Two identical cross-members tie a field cart's side rails together, one at each end of the castor mounts. Take the member's middle as datum, y across the cart.

The side rails are 25.4 mm square, slotted at mid-height, with inner faces at y ±556.35. The member must be flush with them above and below. The frame's standard clip hooks into their slots; its M6 screw enters the member's end 16.6 mm, on the axis. Short rails butt against one upright face at y ±476.95 with the same clips, and a 4 mm key must reach their screws straight through the member.

M6 slot nuts for the deck go in the top at y ±381, and others underneath for a sensor mount. An M6 earth bolt passes upright at y 317.5. A stone under a castor puts 550 N up or down at y ±477. Outdoors and wet. We need two a year.

Slot nuts above and below, and a height flush with 25.4 mm rails, point to the same kind of section: 1 inch slotted profile in 6063-T6. It needs only a saw, a drill jig and a tap.

I cut it to 1,112.7 mm, the gap between the side rails. The profile's 5 mm core is tapped M6, 20 mm deep at both ends, which gives the clip's screw room to pull up before it bottoms.

Level 6.6 mm holes at y ±476.95 let the key through to the short rails' screws. They lie at mid-height, where vertical bending stresses the metal least. That bending is 550 N x 79.4 mm = 44 N m; on a section modulus of about 1,550 mm³ it makes 28 MPa, far below yield.

One upright 6.6 mm hole at y 317.5 takes the earth bolt. Both members get it, so that they stay interchangeable.

The model, in CadQuery:

```python
"""Rear rail. It lies along x here, from its middle: this x is the cart's y."""

import cadquery as cq

INCH = 25.4
THICK_PLATE = 6.35
CLEAR = {3: 3.4, 4: 4.5, 5: 5.5, 6: 6.6, 8: 8.5, 10: 10.5}  # clearance holes by thread
DRIVE_HUB_W = 135
TRACK = 965
BAR, BAR_R, CORE_D = INCH, 2, 5
HALF = BAR / 2
SLOT = [(3.25, 0), (3.25, 2.2), (7.3, 2.2), (7.3, 3.6), (2.7, 8.2)]  # half width, depth
END_TAP = 20
FORK_HALF = DRIVE_HUB_W / 2 + THICK_PLATE + HALF
OUTER_Y = TRACK / 2 + FORK_HALF
CROSS_L = 2 * OUTER_Y - BAR
CASTOR_HOLES = (66.7, 92.1)
CASTOR_RAIL_Y = OUTER_Y - CASTOR_HOLES[1]
EARTH_Y = 12.5 * INCH

bar = (
    cq.Workplane("XY")
    .box(CROSS_L, BAR, BAR)
    .edges("|X")
    .fillet(BAR_R)
    .faces(">X")
    .workplane()
    .hole(CORE_D)
)

flank = [(HALF - depth, w) for w, depth in SLOT]
slot = (
    cq.Workplane("YZ", origin=(-CROSS_L / 2, 0, 0))
    .polyline(flank + [(x, -y) for x, y in flank[::-1]])
    .close()
    .extrude(CROSS_L)
)
for i in range(4):
    bar = bar.cut(slot.rotate((0, 0, 0), (1, 0, 0), 90 * i))

for x in (-CROSS_L / 2, CROSS_L / 2 - END_TAP):
    bar = bar.cut(cq.Workplane("YZ", origin=(x, 0, 0)).circle(6 / 2).extrude(END_TAP))

level = (
    cq.Workplane("XZ")
    .pushPoints([(-CASTOR_RAIL_Y, 0), (CASTOR_RAIL_Y, 0)])
    .circle(CLEAR[6] / 2)
    .extrude(HALF, both=True)
)
upright = cq.Workplane("XY").center(EARTH_Y, 0).circle(CLEAR[6] / 2).extrude(HALF, both=True)

result = bar.cut(level).cut(upright)
```
